One small part has to pass power on to both side brushes of a robot cleaner. It sits fast on a knurled 2 mm steel shaft that turns at 218 rpm.

Heights are from the floor:
- Below it, a bearing pad ends at z 45.0. The shaft ends at z 50.9.
- From z 45.1 to 47.5 it drives an idler at the same speed in the opposite sense. The idler is PA6, with 24 teeth of module 0.5, and its axis is 12 mm away.
- At z 49.2 a 1.5 mm round belt runs to a 20 mm pulley, which should turn at about 110 rpm. The belt must be able to slip when a brush jams.

Each path takes about 1.5 mN·m. Grease from the gearbox may reach it. We need 200,000 a year.

Gear and pulley turn together, so I mould them as one piece. Acetal runs well against the idler's PA6, and two unlike plastics wear less on each other than a like pair.

Equal speed at 12 mm centres fixes 24 teeth of module 0.5. The load on them is small: 1.5 mN·m / 6 mm = 0.25 N, so a 2.4 mm face is ample.

Halving 218 rpm at a 20 mm pulley asks for 10 mm at the belt's middle. The groove is round and 0.1 mm larger in radius than the belt, so it guides the belt without wedging it, and the belt can slip. Two slides form the groove.

The bore is 1.94 mm for a press fit on the knurl and runs the full 5.8 mm height. A ring-shaped recess from the top thins the thick middle, to limit sink and keep the teeth round.

CAD program (CadQuery, mm):

```python
"""Pulley gear."""

import math
import cadquery as cq

DRAFT = 1
THIN = 1.2
GRIP = 0.06
LEAD_IN = 0.3
AXLE_D = 2
MODULE = 0.5
BACKLASH = 0.05
PULLEY_TEETH = 24
GEAR_ROOF = 43.4
BELT_D = 1.5
BELT_Z = 49.2
SMALL_PULLEY = 10
PULLEY_W = 3.4
PULLEY_LOW, PULLEY_TOP, PAIR_FOOT = BELT_Z - PULLEY_W / 2, BELT_Z + PULLEY_W / 2, GEAR_ROOF + THIN + 0.5


def lean(high, angle=DRAFT):
    return abs(high) * math.tan(math.radians(angle))


def polar(r, angle):
    return r * math.cos(math.radians(angle)), r * math.sin(math.radians(angle))


def revolved(profile):
    """A closed profile in XZ, turned about Z."""
    return profile.close().revolve(360, (0, 0, 0), (0, 1, 0))


def bore(d, mouth, end):
    """A straight hole with a lead-in at its mouth."""
    return revolved(
        cq.Workplane("XZ").polyline(
            [(0, mouth), (d / 2 + LEAD_IN, mouth), (d / 2, mouth + LEAD_IN), (d / 2, end), (0, end)]
        )
    )


def spur_teeth(teeth, z0, z1):
    """20 degree involute teeth, the first on +x."""
    pressure = math.radians(20)
    pitch = MODULE * teeth / 2
    base, root, tip = pitch * math.cos(pressure), pitch - 1.25 * MODULE, pitch + MODULE

    def flank(r, tooth, side):
        roll = math.acos(min(base / r, 1))
        half = (MODULE * math.pi / 2 - BACKLASH) / 2 / pitch
        half += math.tan(pressure) - pressure - math.tan(roll) + roll
        return polar(r, 360 * tooth / teeth + side * math.degrees(half))

    middle = (base + tip) / 2
    outline = cq.Workplane("XY", origin=(0, 0, z0)).moveTo(*flank(base, 0, -1))
    for k in range(teeth):
        outline = (
            outline.threePointArc(flank(middle, k, -1), flank(tip, k, -1))
            .lineTo(*flank(tip, k, 1))
            .threePointArc(flank(middle, k, 1), flank(base, k, 1))
            .lineTo(*flank(root, k, 1))
            .lineTo(*flank(root, k + 1, -1))
            .lineTo(*flank(base, k + 1, -1))
        )
    return outline.close().extrude(z1 - z0)


def pulley_rim(d):
    """A rim for the round belt, d across at the cord's middle."""
    rim, cord, groove = d / 2 + 0.6, d / 2 + 0.1, BELT_D / 2 + 0.1
    return revolved(
        cq.Workplane("XZ")
        .moveTo(0, PULLEY_LOW)
        .lineTo(rim, PULLEY_LOW)
        .lineTo(rim, BELT_Z - groove)
        .lineTo(cord, BELT_Z - groove)
        .threePointArc((cord - groove, BELT_Z), (cord, BELT_Z + groove))
        .lineTo(rim, BELT_Z + groove)
        .lineTo(rim, PULLEY_TOP)
        .lineTo(0, PULLEY_TOP)
    )


def hub_pocket(outer, inner, floor, top):
    """The drafted ring between the rim and the hub: outer across at the floor, inner across at the top."""
    draft = lean(top - floor)
    return revolved(
        cq.Workplane("XZ").polyline(
            [(inner / 2 + draft, floor), (outer / 2, floor), (outer / 2 + draft, top), (inner / 2, top)]
        )
    )


def make_pulley_gear():
    return (
        spur_teeth(PULLEY_TEETH, PAIR_FOOT, PULLEY_LOW)
        .union(pulley_rim(SMALL_PULLEY))
        .cut(hub_pocket(6.3, 4.1, PULLEY_LOW - 0.5, PULLEY_TOP))
        .cut(bore(AXLE_D - GRIP, PAIR_FOOT, PULLEY_TOP))
    )


result = make_pulley_gear()
```
